A robot's lower front cover has flat sides, and each needs one hidden fixing point. This part is glued inside the cover and screwed to the bottom plate from below.

Datum: the screw's axis and the plate's top face. The cover is 3 mm ABS; its flat inner face is 14 mm outward from the axis. The plate is 8 mm steel with a 6.2 mm hole for an M4 screw, and its edge is 9 mm outward. A wheel opening begins 27 mm along the side from the axis.

The cover comes off for service, so the thread must survive repeated use. A hand may pull on the cover here with 50 N. The robot runs indoors, and we need 100 a year.

The part joins an ABS cover to a steel plate, so I print it in ABS, which bonds to the cover with the same solvent glue. It prints on its screw face, which comes out flat.

The back is 44 mm wide and stands 13.95 mm from the axis, leaving 0.05 mm for glue. Its upper edge has a 5 mm chamfer, so the glued face is 44 x 10 mm. A 50 N pull loads it with only 0.11 MPa. After 5 mm of full width the sides taper to 20 mm at the inner end, 10 mm past the axis, and the wide back still stops 5 mm short of the wheel opening.

The block is 15 mm high. A 5 mm hole runs through it for a melted-in brass M4 insert, since a thread cut in plastic would wear out with service. The inner lower edge has a 2 mm chamfer.

The model, in CadQuery:

```python
"""Side tab."""

import cadquery as cq

WALL = 3
BOND = 0.05  # glue line
TAB_INSET, TAB_H, TAB_DEEP, TAB_BACK, TAB_FRONT, TAB_LEAD = 17, 15, 10, 44, 20, 2  # screw's axis to the cover's outer face, height, axis to the inner end, width of the back and of the inner end, lower chamfer
INSERT_D = 5

back = TAB_INSET - WALL - BOND
piece = (
    cq.Workplane("XY")
    .polyline([
        (-TAB_BACK / 2, -back),
        (TAB_BACK / 2, -back),
        (TAB_BACK / 2, 5 - back),
        (TAB_FRONT / 2, TAB_DEEP),
        (-TAB_FRONT / 2, TAB_DEEP),
        (-TAB_BACK / 2, 5 - back),
    ])
    .close()
    .moveTo(0, 0)
    .circle(INSERT_D / 2)
    .extrude(TAB_H)
)
piece = piece.faces(">Z").edges("<Y").chamfer(5)  # upper edge of the glued back
piece = piece.faces("<Z").edges(">Y").chamfer(TAB_LEAD)  # rides up onto its plate

result = piece
```
